A stool's saddle is screwed down onto this plate, which passes the sitter's weight to a socket on the gas column. Take the column axis and the saddle's mounting face as datum, x to the sitter's left and y to the rear. M6 screws go up into the saddle at (±65, -12) and (±76, 56), on 12 mm washers. The socket is 32 mm across; its supporting collar lies 23 mm down and its top 17 mm down. A 10 mm release lever pivots 29 mm from the axis and 9 mm down. It leaves toward the sitter's right at 15° behind the x axis, swinging from 14° below level to 1° above. A bracket, 63 mm wide at its top, is welded on underneath at the collar's level. The load is 1,000 N, up to 210 mm off centre. We need 20,000 a year.

The saddle's face and the socket's collar are 23 mm apart, and the lever works between them. A drawn dish bridges that height in one sheet: 3 mm S355, blanked, drawn, then trimmed and pierced so that drawing cannot pull the holes oval.

The dish is 20 mm deep and 110 mm across at its mouth. Its upper bend ends 59 mm from the axis, and the front washers come in to 60 mm, so they sit flat. The floor has a 32.2 mm hole for the socket and room for the lever's pivot and the bracket's weld.

The rim is 184 mm wide behind and narrows to 116 mm in front, where the sitter's thighs come together. Its screw holes are 7 mm.

The lever leaves through a 22 mm window in the dish's wall. This is the weak place: with 1,000 N at 150 mm to the side I estimate 340 MPa at its edge, against a yield of 355, so further out it yields locally. It needs a load test.

The model, in FreeCAD:

```python
"""Seat plate. z = 0 is the underside of its rim, 3 mm below the saddle's mounting face."""

from math import atan, tan

import FreeCAD as App
import Part
from FreeCAD import Vector

PLATE_T = 3
PLATE_CORNER = 8
PLATE_HALF = [(58, -68), (92, 20), (92, 72)]
DISH_R, DISH_FLOOR_R, DISH_DEPTH, DISH_BEND = 55, 41, 20, 7.5
SEAT_SCREWS, SEAT_HOLE = [(s * x, y) for x, y in ((65, -12), (76, 56)) for s in (1, -1)], 7
CUP_D = 32
LEVER_WAY = 165
WINDOW_D, WINDOW_Z = 22, -8
WALL_UP = Vector(DISH_R - DISH_FLOOR_R, 0, DISH_DEPTH).normalize()
WINDOW_CENTRE = Vector(DISH_R, 0, 0) + WALL_UP * (WINDOW_Z / WALL_UP.z)
WINDOW_NORMAL = Vector(WALL_UP.z, 0, -WALL_UP.x)
Z_AXIS = Vector(0, 0, 1)


def circles(shape, radius):
    """The circular edges of the given radius."""
    return [e for e in shape.Edges if isinstance(e.Curve, Part.Circle) and abs(e.Curve.Radius - radius) < 1e-5]


def dish_side(lift, far):
    """All that lies above the plate's underside (lift 0) or its top face (lift PLATE_T), out to radius far."""
    shift = lift * tan(atan(DISH_DEPTH / (DISH_R - DISH_FLOOR_R)) / 2)
    corners = [(0, lift - DISH_DEPTH), (DISH_FLOOR_R - shift, lift - DISH_DEPTH), (DISH_R - shift, lift), (far, lift), (far, 30), (0, 30)]
    profile = Part.makePolygon([Vector(x, 0, z) for x, z in corners + corners[:1]])
    side = Part.Face(profile).revolve(Vector(0, 0, 0), Z_AXIS, 360)
    side = side.makeFillet(DISH_BEND + lift, circles(side, DISH_R - shift))
    return side.makeFillet(DISH_BEND + PLATE_T - lift, circles(side, DISH_FLOOR_R - shift))


outline = PLATE_HALF + [(-x, y) for x, y in PLATE_HALF[::-1]]
outline_wire = Part.makePolygon([Vector(x, y, -DISH_DEPTH - 1) for x, y in outline + outline[:1]])
plate = Part.Face(outline_wire).extrude(Vector(0, 0, 2 * (DISH_DEPTH + 1)))
upright_edges = [e for e in plate.Edges if abs(e.tangentAt(e.FirstParameter).z) > 0.99]
plate = plate.makeFillet(PLATE_CORNER, upright_edges)
plate = plate.common(dish_side(0, 130)).cut(dish_side(PLATE_T, 130))

cup = Part.makeCylinder(CUP_D / 2 + 0.1, 3 * DISH_DEPTH, Vector(0, 0, -1.5 * DISH_DEPTH))
seat_holes = [Part.makeCylinder(SEAT_HOLE / 2, 3 * PLATE_T, Vector(x, y, -1.5 * PLATE_T)) for x, y in SEAT_SCREWS]
window = Part.makeCylinder(WINDOW_D / 2, 4 * PLATE_T, WINDOW_CENTRE - WINDOW_NORMAL * (2 * PLATE_T), WINDOW_NORMAL)
window.rotate(Vector(0, 0, 0), Z_AXIS, LEVER_WAY)

result = plate.cut(cup)
for hole in seat_holes:
    result = result.cut(hole)
result = result.cut(window)
Part.show(result)
```
